- Left side plate of a toy's spring motor; it closes a frame whose plate is 13.2 mm away, inside to inside.
- Datum: the crank axis; places are (back, up) in mm.
- Shafts: crank 2.2 mm at (0, 0); arbor 3.0 at (6.7, 8.9); star 1.5 at (-7.2, 5.0); pallet 1.5 at (-6.2, 12.0); rod 2.0 at (0, 18); arm shaft 2.0 at (4.4, 20.2).
- Frame tabs, 3 × 0.5 mm, end at (-13.6, 3.8), (16.4, 0.3) and (16.4, 23.8).
- An arm bracket is held by 1.5 mm rivets at (10.4, 19.4) and (10.4, 23.2).
- The coil, 5.4 mm wide and starting 0.3 mm inside the plate, must not open beyond about 9 mm round the arbor.
- A leg swings outside with 0.4 mm of float, about half of which should be taken up.
- The body supports it at -8.3, leaves room for a toe beside that support from -12.4 to -9.1 (back), and has a 4.1 mm slot at (-3, 36.1).
- The rod pulls with up to 61 N. 50,000 a year.

Everything here depends on hole positions, so one die pierces them all in a flat DC01 plate, 0.5 mm thick and zinc plated. Each shaft hole is 0.1 mm over its shaft and is the bearing itself. At the rod, 61 N on 2 × 0.5 mm is 61 MPa.

Three edge notches take the frame's tabs, which are then folded over. The lower edge stands on the body, a toe hangs down beside its support, and a 4 mm lug enters the slot above.

A lug 6 mm wide is bent inward at the back edge, level with the arbor. Its inner face is 9.2 mm from the arbor's axis and it reaches 5 mm in, so it stops the coil from opening further.

Below the crank a bead stands 0.2 mm out of the face. It takes up half of the leg's 0.4 mm float and gives it a small surface to slide on. Four windows save weight.

The model, in CadQuery:

```python
"""Motor cover. x points out to the toy's left from midway between the motor's plates, y back and z up from the floor; the crank axis is at y = 0, z = 26.2."""

from math import atan2, cos, degrees, radians, sin, sqrt, tan
import cadquery as cq


def polar(r, angle):
    return r * cos(radians(angle)), r * sin(radians(angle))


TIN = 0.25  # tinplate of all shells
PLATE = 0.5  # motor, legs, arm plates, drum bracket
PLAY = 0.1  # of a pin in its punched hole
BODY_Z0 = 19
BODY_Z1 = 62.8
BELLY_Y = -18
BACK_Y = 17.5
LAP_Z, LAP_LEAN, BACK_CUT = 24.8, 40, 3.5
SEAM_Y = -3
CROTCH_Z = 17.7
LIP_Z1 = 18.8
SHOULDER_Y = 4.4
SHOULDER_Z = 46.4
NECK_Z = BODY_Z1 - TIN
LEG_Y = 0
LEG_L = 24.9
THROW = 1.5
GUIDE_RISE = 18
ROD_D = 2
SOLE_L = 34
LEG_SWING = degrees(atan2(THROW, GUIDE_RISE))
CRANK_Z = LEG_L * cos(radians(LEG_SWING)) + SOLE_L / 2 * sin(radians(LEG_SWING))
ROD_Z = CRANK_Z + GUIDE_RISE
MOTOR_X, MOTOR_FRONT, MOTOR_BACK, MOTOR_NECK, MOTOR_STEP_Z, LUG_W, LUG_H = 6.6, -13.6, 16.4, -7.5, 38, 4, 1.2
PILLAR_W, PILLAR_TAB_W, COIL_LUG_L, TOE_L, TOE_H, MOTOR_TOP_Z = 6, 3, 5.5, 3, 1.1, 55
BEAD_Z, BEAD_L, BEAD_W, BEAD_R, BEAD_H = 19.6, 5, 0.9, 0.4, 0.2  # each leg slides on a bead, which keeps it on its eccentric
HIP_WINDOW = [(3.5, 20.5, 1), (9, 20.5, 1), (12.5, 24.5, 1), (12.5, 30, 1), (3.5, 30, 1)]
COVER_WINDOWS = [HIP_WINDOW,
                 [(-10.5, 22.5, 1), (-3.5, 21, 1), (-3.5, 27.5, 1), (-10.5, 27.5, 1)], [(-3, 30, 1), (2, 32, 1), (2, 41, 1), (-3, 41, 1)],
                 [(-5, 48.5, 1), (2, 48.5, 1), (2, 52, 1), (-2, 58, 1), (-5, 58, 1)]]
PILLARS = [(MOTOR_FRONT, 30), (MOTOR_BACK, 26.5), (MOTOR_BACK, 50)]
MODULE = 0.4
GREAT_TEETH = 48
SECOND_TEETH = 36
PINION_TEETH = 8
ARBOR_WAY, ESCAPE_WAY, PALLET_WAY, PALLET_SPAN = 53, 145, 82, 7
CRANK, ROD, SHOULDER = cq.Vector(LEG_Y, CRANK_Z), cq.Vector(LEG_Y, ROD_Z), cq.Vector(SHOULDER_Y, SHOULDER_Z)
ARBOR = CRANK + cq.Vector(*polar(MODULE * (GREAT_TEETH + PINION_TEETH) / 2, ARBOR_WAY))
ESCAPE = CRANK + cq.Vector(*polar(MODULE * (SECOND_TEETH + PINION_TEETH) / 2, ESCAPE_WAY))
PALLET = ESCAPE + cq.Vector(*polar(PALLET_SPAN, PALLET_WAY))
OUTER_X = MOTOR_X + PLATE
ARBOR_END_D = 3
SHAFT_D = 1.5
CRANK_D = 2.2
SHOULDER_SHAFT_D = 2
HINGE_RIVET_D = 1.5
HINGE_RIVETS = [(10.4, 45.6), (10.4, 49.4)]


def outline(sheet, corners):
    """Draws a polygon of corners (x, y) or (x, y, radius) on a workplane."""
    ends = []
    for (x, y, *radius), (a, b) in zip(corners, turns(corners)):
        run = radius[0] * tan(a.getAngle(b) / 2) if radius else 0
        ends.append((cq.Vector(x, y) - a * run, cq.Vector(x, y) + b * run))
    sheet = sheet.moveTo(ends[0][1].x, ends[0][1].y)
    for start, end in ends[1:] + ends[:1]:
        sheet = sheet.lineTo(start.x, start.y)
        if (end - start).Length > 1e-6:
            sheet = sheet.tangentArcPoint(end, relative=False)
    return sheet.close()


def turns(points):
    """The directions before and after each point of a closed run."""
    spots = [cq.Vector(*p[:2]) for p in points]
    ways = [(b - a).normalized() for a, b in zip(spots, spots[1:] + spots[:1])]
    return list(zip(ways[-1:] + ways[:-1], ways))


# inner faces of the body's lap and rump, at the lip and at the crotch
LIP_Y = BELLY_Y + (LAP_Z - LIP_Z1) * tan(radians(LAP_LEAN)) + TIN / cos(radians(LAP_LEAN))
RUMP_Y = BACK_Y - (BODY_Z0 + BACK_CUT - CROTCH_Z) - TIN * sqrt(2)


def plate_outline(sheet, front, back, windows):
    """A motor plate: it stands on the crotch, hangs a toe down beside it, and enters the top of the body with a lug."""
    z0, z1, toe = CROTCH_Z + TIN, NECK_Z - TIN, LIP_Y + TIN
    y0, y1 = SEAM_Y - LUG_W / 2, SEAM_Y + LUG_W / 2
    top = [(back, MOTOR_TOP_Z, 1), (y1 + 5, MOTOR_TOP_Z, 1), (y1 + 2, z1, 1)]
    lug = [(y1, z1), (y1, z1 + LUG_H, 0.5), (y0, z1 + LUG_H, 0.5), (y0, z1)]
    foot = [(toe, z0 - TOE_H, 0.3), (toe + TOE_L, z0 - TOE_H, 0.3), (toe + TOE_L, z0)]
    sheet = outline(sheet, [*foot, (RUMP_Y - 0.4, z0, 1), (back, z0 + back - RUMP_Y + 0.4, 1), *top, *lug, (MOTOR_NECK, z1, 1),
                            (MOTOR_NECK, MOTOR_STEP_Z + 2.6, 1), (front, MOTOR_STEP_Z, 1), (front, LAP_Z), (toe, LAP_Z - 3)])
    for window in windows:
        sheet = outline(sheet, window)
    return sheet


def bead_section(grow):
    return cq.Sketch().rect(BEAD_L + 2 * grow, BEAD_W + 2 * grow).vertices().fillet(BEAD_R + grow).reset()


bend, relief = 2 * PLATE, 0.7
cover = (
    plate_outline(cq.Workplane("YZ", origin=(MOTOR_X, 0, 0)), MOTOR_FRONT, MOTOR_BACK, COVER_WINDOWS)
    .extrude(PLATE)
    .pushPoints(PILLARS)
    .rect(2 * (PLATE + 0.12), PILLAR_TAB_W + PLAY)
    .cutBlind(PLATE)
    .pushPoints([(MOTOR_BACK, ARBOR.y)])
    .rect(2 * (bend + relief), PILLAR_W + 2 * relief)
    .cutBlind(PLATE)
    .pushPoints(HINGE_RIVETS)
    .circle((HINGE_RIVET_D + PLAY) / 2)
    .cutBlind(PLATE)
)
for place, d in ((ARBOR, ARBOR_END_D), (CRANK, CRANK_D), (ESCAPE, SHAFT_D), (PALLET, SHAFT_D), (ROD, ROD_D), (SHOULDER, SHOULDER_SHAFT_D)):
    cover = cover.pushPoints([(place.x, place.y)]).circle((d + PLAY) / 2).cutBlind(PLATE)

# keeps the coil from opening further
lug = outline(
    cq.Workplane("XY", origin=(0, 0, ARBOR.y)),
    [(OUTER_X, MOTOR_BACK - 2 * bend), (OUTER_X, MOTOR_BACK, 2 * PLATE), (OUTER_X - COIL_LUG_L, MOTOR_BACK),
     (OUTER_X - COIL_LUG_L, MOTOR_BACK - PLATE), (MOTOR_X, MOTOR_BACK - PLATE, PLATE), (MOTOR_X, MOTOR_BACK - 2 * bend)],
).extrude(PILLAR_W / 2, both=True)
cover = cover.union(lug)

# the bead under the hip, with flanks at 45 degrees, embossed from the inside
bead = (
    cq.Workplane("YZ")
    .placeSketch(bead_section(BEAD_H), bead_section(0).moved(cq.Location(cq.Vector(0, 0, BEAD_H))))
    .loft()
)
cover = cover.union(bead.translate((OUTER_X, LEG_Y, BEAD_Z))).cut(bead.translate((MOTOR_X, LEG_Y, BEAD_Z)))

result = cover
```
